This hub joins a servo's output shaft to its chain sprocket, in the open on an aircraft, 300 a year. Distances run back from the sprocket's front face.

- Shaft: 10 mm, tip at 2 mm, with a 3 × 3 key from 6 to 22 mm standing 1.2 mm proud, and a 3 mm cross hole at 16.5 mm, square to the key, for a 20 mm long spring pin.
- Sprocket: 15 mm bore, 2.8 mm thick, kept on by a DIN 471 15 × 1 circlip in front. It has two 4 mm spanner holes on a 12 mm radius, square to the key.
- Drive screw: opposite the key on an 11.8 mm radius. Its 2.98 mm shank ends at 9 mm and its M2.5 thread at 13 mm.
- A 13 mm spacer begins at 23 mm.
- The chain's plates come in to a radius of 15.7 mm.

Torque is 5.8 N m both ways, and 16 N m once, when the screw shears. The sprocket must then turn on the hub.

After a shear the sprocket runs on this part, and it stands in the open, so I turn it from 303 stainless bar.

The nose is 14.98 mm for the sprocket and grooved for the circlip. Behind it a 29.5 mm flange backs the sprocket and stays inside the chain. The flange is 10 mm thick: 6.5 mm reamed to guide the screw's shank, then 3.5 mm of M2.5 thread. Two blind holes, 3 mm deep, let a pin spanner reach through the sprocket and hold the hub too.

The body is 20 mm, as long as the cross pin, which keeps the hub on the shaft. An M4 set screw on the key is the second hold. The keyway is broached right through, 1.4 mm deep, and carries the torque: 5.8 N m is 1160 N on the key, and the 16 N m of a shear are 3200 N. The set screw's hole takes 2.6 mm of the 13 mm of straight key. On the other 10.4 mm, 1.2 mm high, that is 256 MPa, once, and 303 yields at about 240 MPa, so the keyway alone would be dented. But the cross pin is tight in hub and shaft and takes its share: a heavy-duty one bears 6.3 kN in double shear, which is 31 N m, and even the whole 16 N m, 1600 N a side, would press on the hub's 5 mm of wall with only 107 MPa. At its corners only 0.6 mm of wall remains under the circlip groove. The hub's thinnest place is the flange's rim outside each spanner hole: 0.75 mm, of which the chamfer leaves 0.45 mm at the face.

The model, in build123d:

```python
"""Hub. Keyway on +x; the shear screw is opposite, and the pin lies across.

z runs back from the hub's front end, which is 3 mm ahead of the sprocket's front face.
SPROCKET_Y, HUB_Y and HUB_PIN_Y count from the servo's output face, 31 mm behind the sprocket's front face.
"""

import math
from build123d import *

def polar(centre, radius, angle):
    return centre[0] + radius * math.cos(math.radians(angle)), centre[1] + radius * math.sin(math.radians(angle))


ORIGIN = (0, 0)
SLIP = 0.02
CIRCLIP_SLOT = 1.1  # DIN 471 and 472
SPROCKET_T = 2.8
SPROCKET_Y = -31
SPANNER_R = 12
SPANNER_D = 4
DRIVE_SCREW_R = 11.8
DRIVE_HOLE_D = 3
DRIVE_HOLE_DEEP = 6.5
DRIVE_THREAD = 2.5
HUB_NOSE_D, HUB_Y = 15, -34
HUB_FLANGE_D, HUB_FLANGE_T, HUB_BODY_D, HUB_L, HUB_SCREW_Z, SPANNER_DEEP = 29.5, 10, 20, 26, 21.5, 3
HUB_PIN_Y = -14.5  # a spring pin across hub and shaft keeps the hub on
HUB_NOSE_L = SPROCKET_Y + SPROCKET_T - HUB_Y
KEY_W = 3
KEY_HUB_DEEP = 1.4
SHAFT_D = 10
WHEEL_PIN = (3, 20)
EXTERNAL_CIRCLIP_GROOVE = 14.3  # groove diameter
UP = (Align.CENTER, Align.CENTER, Align.MIN)
DOWN = (Align.CENTER, Align.CENTER, Align.MAX)


def broken(profile):
    """The (diameter, z) corners of a turned profile; a third number chamfers its corner."""
    points = []
    for k, (d, z, *edge) in enumerate(profile):
        if not edge:
            points.append((d, z))
            continue
        for other in (profile[k - 1], profile[(k + 1) % len(profile)]):
            share = edge[0] / math.hypot((other[0] - d) / 2, other[1] - z)
            points.append((d + share * (other[0] - d), z + share * (other[1] - z)))
    return points


def half_section(profile):
    with BuildSketch(Plane.XZ, mode=Mode.PRIVATE) as section:
        corners = [(d / 2, z) for d, z in broken(profile)]
        make_face(Wire.make_polygon(corners).edges())
    return section.sketch


def radial(z, angle=0):
    """A plane through the axis at height z, whose normal points outward at that angle."""
    return Plane(origin=(0, 0, z), x_dir=(0, 0, 1), z_dir=(*polar(ORIGIN, 1, angle), 0))


def bore(d, deep):
    Cylinder(d / 2, deep, align=DOWN, mode=Mode.SUBTRACT)


def groove(d, start, width):
    with BuildSketch(Plane.XY.offset(start), mode=Mode.PRIVATE) as ring:
        Circle(d / 2 + 2)
        Circle(d / 2, mode=Mode.SUBTRACT)
    extrude(ring.sketch, width, dir=(0, 0, 1), mode=Mode.SUBTRACT)


HUB = [(SHAFT_D, 0, 0.2), (HUB_NOSE_D - SLIP, 0, 0.4), (HUB_NOSE_D - SLIP, HUB_NOSE_L), (HUB_FLANGE_D, HUB_NOSE_L, 0.3), (HUB_FLANGE_D, HUB_NOSE_L + HUB_FLANGE_T, 0.3),
       (HUB_BODY_D, HUB_NOSE_L + HUB_FLANGE_T), (HUB_BODY_D, HUB_L, 0.5), (SHAFT_D, HUB_L, 0.3)]
HUB_GROOVE_Z = HUB_NOSE_L - SPROCKET_T - CIRCLIP_SLOT

with BuildPart() as hub:
    revolve(half_section(HUB))
    groove(EXTERNAL_CIRCLIP_GROOVE, HUB_GROOVE_Z, CIRCLIP_SLOT)
    Box(SHAFT_D / 2 + KEY_HUB_DEEP, KEY_W, HUB_L, align=(Align.MIN, Align.CENTER, Align.MIN), mode=Mode.SUBTRACT)
    with Locations(Location((0, 0, HUB_NOSE_L), (180, 0, 0))):
        with Locations((0, SPANNER_R), (0, -SPANNER_R)):
            bore(SPANNER_D, SPANNER_DEEP)
        with Locations((-DRIVE_SCREW_R, 0)):
            bore(DRIVE_THREAD, HUB_FLANGE_T)
            bore(DRIVE_HOLE_D, DRIVE_HOLE_DEEP)
    with Locations(radial(HUB_PIN_Y - HUB_Y, 90)):
        Hole(WHEEL_PIN[0] / 2)
    with Locations(radial(HUB_SCREW_Z)):
        Cylinder(4 / 2, HUB_BODY_D, align=UP, mode=Mode.SUBTRACT)

result = hub.part
```
